A monitor stands behind the keyboard on a swinging tray. This part holds it up.

- Datum: the tray's top and the front row of its holes. The tray has four 5.5 mm holes, 80 mm apart across and 24 mm from front to back. It is 5 mm thick, and screws come from below. Around the holes it is a tab 116 mm wide, which ends 38 mm behind the front row.
- The keyboard ends 42 mm ahead of the front row.
- The monitor weighs 3 kg and is 336 mm high. Its VESA 100 holes (M4, 100 x 100 mm) are centred 349 mm up, and its back lies 61 mm behind the front row.
- A hand turns the station by the screen's top edge with 30 N.
- Cables run up behind.
- 60 a year.

Foot, stem and head can be one strip of 5 mm S355 with two bends, so nothing has to be welded. The strip is 106 mm wide and widens to 134 mm at the head, which gives the VESA holes 17 mm of edge.

The foot lies flat on the tray. Foot and stem would meet in a corner 38 mm ahead of the front holes; rounded, the bend ends 25.5 mm ahead of them, clear of the keyboard. From there the stem leans back to a knee 132 mm up, then rises straight to 416 mm. That brings the monitor's back to its place.

The front bend and the front row of holes carry the most. At the bend, reckoned to its unrounded corner and so a little on the safe side, the push gives 30 x 517 N mm, the monitor 30 x 79 N mm and the post's own weight about 1,700 N mm, so the stress is 19,600 / 442 = 44 MPa. The strip will sway about 8 mm at the top, which I accept for a screen that isn't touched in use.

The leaning stem covers the foot, so nuts would be awkward there. The foot is tapped M5 instead.

The model, in build123d:

```python
"""Monitor post. The tray's top is z = 0; y points to the back, and y = 0 lies 66 ahead of the front row of holes."""

from build123d import *

TRAY_T = 5
TRAY_BEND_R = 7.5
STAND_W, STAND_FOOT, STAND_KNEE, STAND_H = 106, (28, 100), (127, 132), 416
STAND_HEAD = 134
STAND_SCREWS = [(x, y) for x in (-40, 40) for y in (66, 90)]
MONITOR_Z = 349
VESA = [(x, y) for x in (-50, 50) for y in (-50, 50)]  # VESA 100
CLEAR = {3: 3.4, 4: 4.5, 5: 5.5, 6: 6.6, 8: 9, 10: 11}
UP = (0, 0, 1)
LEFT = (-1, 0, 0)
RIGHT = (1, 0, 0)
FRONT = (0, -1, 0)
BACK = (0, 1, 0)
HANGING = (Align.CENTER, Align.CENTER, Align.MAX)


def at(point, z=UP, x=None):
    """A place at point whose z axis points that way."""
    return Location(Plane(point, x or (BACK if z in (LEFT, RIGHT) else RIGHT), z))


def block(x, y, z, mode=Mode.ADD):
    """A box between the given limits."""
    with Locations((min(x), min(y), min(z))):
        Box(abs(x[1] - x[0]), abs(y[1] - y[0]), abs(z[1] - z[0]), align=Align.MIN, mode=mode)


def both(size):
    return -size / 2, size / 2


def drill(d, spots, face, depth):
    """Holes into the face that looks that way."""
    with Locations(*[at(spot, face) for spot in spots]):
        Cylinder(d / 2, depth, align=HANGING, mode=Mode.SUBTRACT)


def folded(plane, points, t, r):
    """The section of bent sheet: the points run along one face, and the metal lies to their left."""
    line = [Vector(*p) for p in points]
    normals = [(b - a).normalized().rotate(Axis.Z, 90) for a, b in zip(line, line[1:])]
    corners = [p + (a + b) * t / (1 + a.dot(b)) for p, a, b in zip(line[1:], normals, normals[1:])]
    with BuildSketch(plane) as section:
        Polygon(*line, line[-1] + normals[-1] * t, *corners[::-1], line[0] + normals[0] * t, align=None)
        for p, q, a, b in zip(line[1:], corners, normals, normals[1:]):
            outer, inner = (p, q) if a.cross(b).Z > 0 else (q, p)
            fillet(section.vertices().sort_by_distance(outer)[0], r + t)
            fillet(section.vertices().sort_by_distance(inner)[0], r)
    return section.sketch


def flat(spots, z=0):
    return [(x, y, z) for x, y in spots]


(toe, heel), (front, knee) = STAND_FOOT, STAND_KNEE
with BuildPart() as post:
    extrude(folded(Plane.YZ, [(front, STAND_H), (front, knee), (toe, 0), (heel, 0)], TRAY_T, TRAY_BEND_R), amount=STAND_W / 2, both=True)
    block(both(STAND_HEAD), (front, front + TRAY_T), (STAND_H - STAND_HEAD, STAND_H))
    fillet(post.edges().filter_by(Axis.Y).group_by(Axis.Z)[-1], 10)
    drill(5, flat(STAND_SCREWS, TRAY_T), UP, TRAY_T)
    drill(CLEAR[4], [(x, front, MONITOR_Z + z) for x, z in VESA], FRONT, TRAY_T)

result = post.part
```
